The elbow gear of a small robot has an input shaft that is pushed in from one side, after the far bearing is already in its housing. This part links the shaft's tip to that bearing and backs the gear's wave generator. Take the gear's mounting face as zero. The bearing is a 6800, 10 mm bore and 5 mm wide, from −5 to 0 mm; its inner ring is 12.9 mm outside. The shaft's tip is 7.98 mm in diameter and reaches from +4 back to −5 mm. The generator, with a 10 mm bore, starts at +4 mm and needs 0.2 mm of end play. All of it turns together at about 1,700 rpm in grease, with light loads. Yearly need: 120.

The shaft has to slide into place blind, so the tight fit belongs between this sleeve and the bearing, made on the bench, and the loose one between sleeve and shaft.

Outside, a 10.009 mm seat 5 mm long is pressed into the bearing's inner ring. Inside, an 8 mm reamed bore runs right through and takes the 7.98 mm tip with 0.02 mm of clearance. That leaves a wall of only 1 mm, so I make it of C45 steel, turned, reamed and blackened.

Beyond the bearing the sleeve widens to 12.5 mm and ends at +3.8 mm. This collar does two jobs: it stops against the inner ring without reaching the outer one, and its end face backs the generator outside its 10 mm bore, with the 0.2 mm of play asked for.

The part in CadQuery (millimetres):

```python
"""Elbow sleeve."""

import cadquery as cq

LEAD_IN = 0.3
JOURNAL = 10.009  # m5 seat of the miniature bearing
END_PLAY = 0.2
WAVE_AT = 4
START = -5
COLLAR = 12.5  # backs the wave generator
BORE = 8  # the shaft's tip slides in

journal = (
    cq.Workplane("XY")
    .workplane(offset=START)
    .circle(JOURNAL / 2)
    .extrude(-START)
    .faces("<Z")
    .edges()
    .chamfer(LEAD_IN)
)

result = (
    cq.Workplane("XY")
    .circle(COLLAR / 2)
    .extrude(WAVE_AT - END_PLAY)
    .edges("%CIRCLE")
    .chamfer(LEAD_IN)
    .union(journal)
    .faces(">Z")
    .workplane(origin=(0, 0, 0))
    .hole(BORE)
    .edges("%CIRCLE")
    .edges(cq.selectors.RadiusNthSelector(0))
    .chamfer(LEAD_IN)
)
```
